Inside the two hollow arms of a ladling machine run roller chains, whose sprockets are fitted through 70 mm holes in the arms' ends. This part closes such a hole against dust and splashes of molten aluminium, and comes off when a chain or sprocket needs attention. The arm's wall is 4 mm steel. Its end is rounded to a 55 mm radius about the hole's centre, and it has two M4 threads on opposite sides, each 42.5 mm from that centre. There are two open holes in each arm, so 240 pieces are needed a year.

Melt may splash on it, so plastic is out, and so is thin sheet that would warp. I take 3 mm mild steel, cut by laser and painted like the arm.

A plain disc of 98 mm does the job. It overlaps the hole by 14 mm all round, which keeps out dust without a gasket, and stays 6 mm inside the arm's rounded edge, so it can't catch on anything as the arm swings.

Two 4.5 mm holes match the arm's threads and leave 4.25 mm of metal to the rim. There is no load to speak of, and with only two screws the cap is off quickly; being round and symmetrical, it fits either way up and at every hole.

CAD program (build123d, mm):

```python
"""Arm cap."""

import cmath
import math
from build123d import *

def polar(radius, degrees):
    return cmath.rect(radius, math.radians(degrees))


def circle_of(centre, radius, count=4, first=45):
    return [centre + polar(radius, first + 360 * k / count) for k in range(count)]


CLEAR = {3: 3.4, 4: 4.5, 5: 5.5, 6: 6.6, 8: 9, 10: 11, 12: 13.5, 16: 17.5}
CAP_R = 49
CAP_BOLTS = 42.5


def holes(points, d):
    """Round holes in the sketch at hand."""
    with Locations([(p.real, p.imag) for p in points]):
        Circle(d / 2, mode=Mode.SUBTRACT)


def cap_screws(centre):
    return circle_of(centre, CAP_BOLTS, 2, 90)


with BuildPart() as cap:
    with BuildSketch():
        Circle(CAP_R)
        holes(cap_screws(0j), CLEAR[4])
    extrude(amount=3)

result = cap.part
```
